Every nest room of a martin house has a door in its front. Heights are from the room's floor. The door hangs on a fixed 4 mm rod at 126 mm, 11 mm behind the front plane. It swings outward past a porch rail whose nearest point is 121 mm from the rod. The ceiling is at 151.4 mm, and rooms repeat every 152 mm. The wall between two rooms is 0.6 mm thick and reaches the front plane.

At the middle of the lower edge an 8 mm wide spring catch waits. Its notch has its floor at 3.5 mm and its outer hump at about 11 mm.

Birds enter through a 50 to 57 mm opening, and heat has to escape. The owner must be able to take the door off for cleaning, but it mustn't come off while shut. Wind suction is about 12 N. Outdoors, 60,000 a year.

Taking the door off without tools suggests open hooks. Both side edges are turned back 5 mm and end in hooks around the rod. Lifting off takes about 5 mm, and the door's top at 147.5 mm leaves less than 4 mm under the ceiling, so a shut door stays on. Swung well up, it has the room. The hook's mouth is set 0.8 mm aside, which leaves a nib that keeps an open door on the rod until it is lifted.

The lower edge is at 6 mm, inside the catch's notch. It swings on a radius of 120.5 mm, just inside the rail. Small cuts at the lower corners clear the rail's bends.

The width is 149.5 mm, which leaves 2.5 mm between doors, and so 0.95 mm on each side of the wall that stands there. The entrance is 54 mm across with a flat sill, 32 mm wide over its rounded corners, and two 12.7 mm vents sit near the top. The door is 0.6 mm aluminium 3003 from a progressive die, painted.

The model, in CadQuery:

```python
"""Door. Its turned edges end in open hooks. Shut, it has too little room to be lifted off the rod; swung well up, it unhooks.
The origin is on the rod's axis, 126 mm above the room's floor and 11 mm behind the front plane."""

import cadquery as cq

SHEET = 0.6
ROD_INSET = 11
ROD_Z = 126
DOOR_W, DOOR_FOOT, DOOR_TOP = 149.5, 6, 147.5
DOOR_EDGE, HOOK_R, HOOK_MOUTH, HOOK_OFFSET, HOOK_BACK, HOOK_TIP = 5, 2.3, 4.4, 0.8, 6, 3
ENTRANCE_D, ENTRANCE_Z, SILL_W, SILL_Z = 54, 61, 32, 32
VENT_D, VENT_X, VENT_Z = 12.7, 55, 134


foot, top, edge = DOOR_FOOT - ROD_Z, DOOR_TOP - ROD_Z, DOOR_EDGE - ROD_INSET
nib, lip = HOOK_OFFSET - HOOK_MOUTH / 2, HOOK_OFFSET + HOOK_MOUTH / 2

inside = (
    cq.Workplane("XY", origin=(0, SHEET, foot))
    .rect(DOOR_W - 2 * SHEET, 2 * ROD_INSET)
    .extrude(top - foot)
    .edges("|Z and <Y")
    .fillet(SHEET)
)
channel = (
    cq.Workplane("XY", origin=(0, 0, foot))
    .rect(DOOR_W, 2 * ROD_INSET)
    .extrude(top - foot)
    .edges("|Z and <Y")
    .fillet(2 * SHEET)
    .cut(inside)
)

side = (
    cq.Workplane("YZ")
    .moveTo(-ROD_INSET - 1, foot)
    .lineTo(edge, foot)
    .lineTo(edge, -3 * HOOK_TIP)
    .lineTo(nib, -HOOK_TIP)
    .lineTo(nib, -HOOK_OFFSET)
    # the mouth lies aside, so that a nib keeps the open door on the rod until it is lifted
    .threePointArc((HOOK_OFFSET, HOOK_MOUTH / 2 - HOOK_OFFSET), (lip, -HOOK_OFFSET))
    .lineTo(lip, -HOOK_TIP)
    .lineTo(HOOK_BACK, -HOOK_TIP)
    .lineTo(HOOK_BACK, HOOK_BACK)
    .lineTo(edge, top)
    .lineTo(-ROD_INSET - 1, top)
    .close()
    .extrude(DOOR_W, both=True)
    .edges("|X")
    .filter(lambda e: e.Center().y > -ROD_INSET and abs(e.Center().z) > 1)
    .fillet(1)
    .cut(cq.Workplane("YZ").circle(HOOK_R).extrude(DOOR_W, both=True))
)

back = cq.Workplane("XZ", origin=(0, -ROD_INSET, -ROD_Z))
entrance = back.center(0, ENTRANCE_Z).circle(ENTRANCE_D / 2).extrude(-DOOR_EDGE)
sill = (
    cq.Workplane("XZ", origin=(0, -ROD_INSET, -ROD_Z))
    .center(0, SILL_Z + ENTRANCE_D / 4)
    .rect(SILL_W, ENTRANCE_D / 2)
    .extrude(-DOOR_EDGE)
    .edges("|Y")
    .fillet(4)
)
vents = (
    cq.Workplane("XZ", origin=(0, -ROD_INSET, -ROD_Z))
    .pushPoints([(-VENT_X, VENT_Z), (VENT_X, VENT_Z)])
    .circle(VENT_D / 2)
    .extrude(-DOOR_EDGE)
)
# the lower corners clear the bends of the rail
corners = (
    cq.Workplane("XZ", origin=(0, -ROD_INSET, -ROD_Z))
    .pushPoints([(-DOOR_W / 2, DOOR_FOOT), (DOOR_W / 2, DOOR_FOOT)])
    .rect(DOOR_EDGE, 2 * DOOR_EDGE)
    .extrude(-DOOR_EDGE)
    .edges("|Y")
    .fillet(1)
)

result = channel.intersect(side).cut(entrance).cut(sill).cut(vents).cut(corners)
```
